- Gives a strap winch a firm seat on the side of a carrier's deck.
- Datum: outer face of the deck's side tube, at mid height, midway between the winch's screws.
- The tube is 100 mm high with a 3 mm wall and 6 mm corner radii. It is closed, so nothing can be held from behind.
- The winch's base is 10 mm thick. It takes M10 screws at x = ±69, z = 29, and M12 x 20 countersunk screws at x = ±69, z = -19.
- Walls of the notch stand more than 95 mm to each side.
- The strap's working load is 14.8 kN. When it rises over a tall load, each lower screw is pulled with 12 kN.
- Outdoors. 120 a year.

Threads cut straight into the tube would yield. An M12 in 3 mm of wall, pulled with 12 kN, shears its thread at about 12,000 / (π x 12 x 0.75 x 3) = 141 MPa, which is past what mild steel takes in shear. The pad gives the screw 10 mm of thread instead, and about 42 MPa.

It is 12 mm S235, laser-cut, with two M10 and two M12 holes tapped in a jig. The threads are masked when the welded frame is coated. Twelve millimetres also keep the 20 mm screw from reaching the tube's wall through the 10 mm base.

The pad is 88 mm high, just the flat between the tube's corner radii, so its long edges lie where the tube is stiffest and the weld has a natural groove. At 166 mm long it leaves 14 mm from the screws' centres to its ends.

The model, in build123d:

```python
"""Winch pad. x runs along the tube, y up (the screws' z) and z outward; the origin is at mid thickness, 6 mm outside the tube's face."""

from functools import cache
from build123d import *

FRAME_Z = 440
FRAME_H = 100
FRAME_MID = FRAME_Z + FRAME_H / 2
TUBE_T = 3
DRUM_Z = 471
WINCH_PAD_X, WINCH_PAD_L, WINCH_PAD_H, WINCH_PAD_T = -5, 166, FRAME_H - 4 * TUBE_T, 12  # a pad is welded into the side tube's corners
CROSS_HOLE_X = 64
WINCH_BOLTS = [(e * (CROSS_HOLE_X - WINCH_PAD_X), 29) for e in (-1, 1)]
WINCH_SUNK = [(x, DRUM_Z - FRAME_MID) for x, _ in WINCH_BOLTS]


def circles(points, diameter):
    with BuildSketch() as sketch:
        with Locations(*points):
            Circle(diameter / 2)
    return sketch.sketch


@cache
def make_winch_pad():
    with BuildPart() as part:
        with BuildSketch():
            RectangleRounded(WINCH_PAD_L, WINCH_PAD_H, 4)
            add(circles(WINCH_BOLTS, 10), mode=Mode.SUBTRACT)
            add(circles(WINCH_SUNK, 12), mode=Mode.SUBTRACT)
        extrude(amount=WINCH_PAD_T / 2, both=True)
    return part.part


result = make_winch_pad()
```
